- Job: upper half of a pupil-proof battery pack that slides into a quadcopter from the rear. 30,000 a year.
- Datum: craft centre, rear +x, z = 0 at the joint with the lower half.
- Above the pack lies a circuit board, underside at z = 7.8, ending at x = 19.5. The pack must pass under it and stay level with its contacts.
- The cell's top is at z = 3.1, its ends at x = -9 and x = 33, with a 2 mm foam pad above that should press on it.
- The contact socket, 9 x 4.4 mm, opens at x = -24, z = 0. It has a flange, 11 x 6 mm and 1 mm thick, from x = -23.05, and three solder tails, 3 mm apart, from x = -19 to -16.5.
- The lower half has 3.2 mm recesses, 0.8 mm deep, at (-21.1, ±11) and (38.5, ±17.3). Screws of 1.4 mm come up through them to z = 2.2.
- It also has a sprung latch tongue, 26 mm wide and 0.9 mm thick, with its root at x = 44.8 and its inner face at z = -15.3, pressed upward at x = 35.5. Releasing takes 0.75 mm there; a hard push must not break it.
- The bay's mouth is 41.5 mm wide, its crown at z = 7.9.

A roof at z = 5.3, 0.9 mm thick, squeezes the 2 mm pad to 1.3 mm, which holds the cell without crushing it. That leaves 2.5 mm under the circuit board, enough for the pack to tilt and miss its contacts. Two runners fill it to within 0.25 mm. Their tops slope at 6° toward the nose, so they slide under the board's edge.

The grip behind is 41 mm wide, crowned to match the mouth, and slopes down to the rear.

From its roof a cross-shaped post hangs down to 1.4 mm above the latch tongue, and to 1.2 mm in the arm across it. The finger gets the 0.75 mm that it needs. The tongue tilts as it bends, so it meets the post's front edge when the finger has lifted it about 1.1 mm, which limits the bend. A cross is stiff and sinks less than a solid post, but its arms grow to 1.3 mm at the 0.9 mm roof, so a slight sink mark, 24 mm long, will show across the grip.

The arm across the tongue is 24 mm wide, the tongue 26 mm. An arm of 4 mm guards only the tongue's middle: a push of 20 N, 8 mm off it, lifts the near corner about 2.3 mm and strains its root by 3 x 0.9 x 2.3 / (2 x 9.3²) = 3.6%, where ABS stands about 2%. The wide arm lies behind the post's front edge, so with a gap of 1.4 mm it stops a corner only at 1.3 mm, or 2.0%. At 1.2 mm it stops it at about 1.1 mm, like the middle, and the strain is 3 x 0.9 x 1.1 / (2 x 9.3²) = 1.7%. The arm along the tongue is 4 mm long, clear of the cell.

Four 3 mm spigots enter the lower half's recesses and locate the joint, with 1.1 mm pilots for the screws. ABS takes these threads. A two-part mould, opened at the joint, makes it.

The model, in CadQuery:

```python
"""Case top, with z = 0 at the joint. GRIP_Z, CASE_Z and BOARD_Z are heights in the craft, where the joint lies at SPLIT_Z = -10.2."""

import math
import cadquery as cq

CASE_WALL = 0.9
RIB = 0.9
DRAFT, SLIGHT_DRAFT = 1, 0.6
PILOT_D = 1.1
SMALL_SCREW_L = 4
BOSS_D = 3.2
SPIGOT_D = 3
SPIGOT_L = 0.8
GRIP_X, GRIP_W, GRIP_Z, GRIP_CORNER, GRIP_EDGE = (28, 47), 41, (-26.4, -2.5), 4.5, 1.8
GRIP_CROWN, GRIP_SLOPE, GRIP_SLOPE_X = 1.8, 14, 33
NOSE_X, NOSE_CORNER, CASE_W, CASE_Z = -24, 2.5, 28.5, (-15.5, -4.9)
NOSE_LEAD_IN = (0.5, 1.6)  # below and above
SPLIT_Z = sum(CASE_Z) / 2
GRIP_LEAD_IN = 0.5
RUNNER_Y = 6.8
RUNNER_GAP = 0.25
RUNNER_RAMP = 6
CELL, CELL_X = (42, 25, 7.5), 12  # cell 752540 with its protection circuit
CELL_STOP_Y = 9
CELL_PLAY = 0.3
CASE_SCREWS = [(x, side * y) for x, y in ((NOSE_X + 2.9, 11), (38.5, 17.3)) for side in (1, -1)]
BUTTON_X = (34.7, 36.2)
LATCH_STOP_L, LATCH_STOP_W = 4, 24  # its arms along the tongue and across it
LATCH_STOP_GAP = (1.4, 1.2)  # under each arm
POWER_SOCKET = (5, 9, 4.4)
POWER_FLANGE = (1, 11, 6)
POWER_TAIL = (2.5, 0.4, 1.6)
BLADE_PITCH = 3
BOARD_Z = -2.4
LEAD_IN = 0.3


def post(d, start, end, draft=SLIGHT_DRAFT):
    """A round post or core pin along z, d across at its tip, z = start, and wider toward its root, z = end."""
    root = d / 2 + abs(end - start) * math.tan(math.radians(draft))
    low, high = (d / 2, root) if start < end else (root, d / 2)
    return cq.Workplane(obj=cq.Solid.makeCone(low, high, abs(end - start), cq.Vector(0, 0, min(start, end))))


def block(x, y, start, end, draft=SLIGHT_DRAFT):
    """A rib or a block between two x and two y at its tip, z = start, and wider toward its root, z = end."""
    length, width = abs(x[1] - x[0]), abs(y[1] - y[0])
    spread = abs(end - start) * math.tan(math.radians(draft))
    return (
        cq.Workplane("XY", origin=(sum(x) / 2, sum(y) / 2, start))
        .rect(length, width)
        .workplane(offset=end - start)
        .rect(length + 2 * spread, width + 2 * spread)
        .loft(ruled=True)
    )


def trimmed(part, origin, normal):
    """The part without what lies above a plane that runs along y."""
    plane = cq.Plane(origin=origin, xDir=(0, 1, 0), normal=normal)
    return part.cut(cq.Workplane(plane).rect(200, 200).extrude(50))


def ramped(rib, x, z, size, way=1, angle=45):
    """A rib whose top corner at x, z is cut down by size; way is the side of x that the corner points to."""
    return trimmed(rib, (x, 0, z - size), (way * math.tan(math.radians(angle)), 0, 1))


def about(middle, size):
    return middle - size / 2, middle + size / 2


def spigot(root):
    """A spigot that hangs from z = root, with a lead-in."""
    return post(SPIGOT_D, root - SPIGOT_L, root).faces("<Z").edges().chamfer(LEAD_IN / 2)


def case_form(inset=0):
    """The top half of the case, solid: the box for the cell, and the grip."""
    plan = (
        cq.Sketch()
        .push([(sum(GRIP_X) / 2, 0)])
        .rect(GRIP_X[1] - GRIP_X[0] - 2 * inset, GRIP_W - 2 * inset)
        .reset()
        .vertices(">X")
        .fillet(GRIP_CORNER - inset)
    )
    high = GRIP_Z[1] - SPLIT_Z - inset
    grip = cq.Workplane("XY").placeSketch(plan).extrude(high + 1, taper=DRAFT)
    crown = (GRIP_W ** 2 / 4 + GRIP_CROWN ** 2) / (2 * GRIP_CROWN) - 2
    grip = grip.intersect(
        cq.Workplane("YZ", origin=(0, 0, high - crown)).circle(crown).extrude(1.5 * GRIP_X[1], both=True)
    )
    slope = math.radians(GRIP_SLOPE)
    grip = trimmed(grip, (GRIP_SLOPE_X, 0, high), (math.sin(slope), 0, math.cos(slope)))
    walls = grip.faces().filter(lambda f: abs(f.normalAt().z) < 0.1 and f.normalAt().x > -0.9)
    grip = walls.edges().filter(lambda e: e.BoundingBox().zmin > 1).fillet(GRIP_EDGE - inset)
    if not inset:
        grip = grip.faces("<X").edges().filter(lambda e: e.Center().z > 1).chamfer(GRIP_LEAD_IN)

    front, back = NOSE_X + inset, GRIP_X[0] + 2
    plan = (
        cq.Sketch()
        .push([((front + back) / 2, 0)])
        .rect(back - front, CASE_W - 2 * inset)
        .reset()
        .vertices("<X")
        .fillet(NOSE_CORNER - inset)
    )
    return (
        cq.Workplane("XY")
        .placeSketch(plan)
        .extrude(CASE_Z[1] - SPLIT_Z - inset, taper=DRAFT)
        .faces(">Z")
        .edges("<X")
        .chamfer(NOSE_LEAD_IN[1] - inset / 2)
        .union(grip)
    )


def latch_stop():
    """A cross that hangs from the top half over the button, and limits how far a finger can bend the tongue, in its middle or at a corner."""
    x, tongue = sum(BUTTON_X) / 2, GRIP_Z[0] + CASE_WALL - SPLIT_Z
    root = GRIP_Z[1] - SPLIT_Z
    along = block(about(x, LATCH_STOP_L), about(0, CASE_WALL), tongue + LATCH_STOP_GAP[0], root)
    across = block(about(x, CASE_WALL), about(0, LATCH_STOP_W), tongue + LATCH_STOP_GAP[1], root)
    return along.union(across)


def case_room():
    """The room in the top half, with the window and the ribs that hold the socket, part its tails and stop the cell."""
    deep = GRIP_Z[1] - GRIP_Z[0]
    room = case_form(CASE_WALL).union(
        block((NOSE_X - 1, NOSE_X + 2), about(0, POWER_SOCKET[1] + 0.1), POWER_SOCKET[2] / 2 + 0.05, 0, DRAFT)
    )
    rib = NOSE_X + CASE_WALL + POWER_FLANGE[0] + 0.15
    tails, stop = NOSE_X + POWER_SOCKET[0] + 0.3, CELL_X - CELL[0] / 2 - CELL_PLAY
    for way in (1, -1):
        room = (
            room.cut(block((rib, rib + CASE_WALL), (way * (POWER_SOCKET[1] / 2 + 0.2), way * CASE_W / 2), 0, 5))
            .cut(block((tails, tails + POWER_TAIL[0] + 1), about(way * BLADE_PITCH / 2, RIB), 0, 5))
            .cut(block((stop - RIB, stop), (way * CELL_STOP_Y, way * CASE_W / 2), 0, 5))
        )
    for x, y in CASE_SCREWS:
        room = room.cut(post(BOSS_D, 0, deep).translate((x, y, 0)))
    return room.cut(latch_stop())


def case_runners():
    roof, top, front = CASE_Z[1] - SPLIT_Z, BOARD_Z - RUNNER_GAP - SPLIT_Z, NOSE_X + NOSE_LEAD_IN[1] + 0.5
    return [
        ramped(
            block((front, GRIP_X[0] + 0.7), about(side * RUNNER_Y, RIB), top, roof - 0.3),
            front, top, top - roof - 0.1, -1, RUNNER_RAMP,
        )
        for side in (1, -1)
    ]


top = case_form().cut(case_room())
for runner in case_runners():
    top = top.union(runner)
top = top.union(trimmed(latch_stop(), (0, 0, 0), (0, 0, 1)))
for x, y in CASE_SCREWS:
    top = top.union(spigot(0).translate((x, y, 0)))
top = top.cut(
    cq.Workplane("XY", origin=(0, 0, -SPIGOT_L))
    .pushPoints(CASE_SCREWS)
    .circle(PILOT_D / 2)
    .extrude(SMALL_SCREW_L + SPIGOT_L)
)

result = top
```
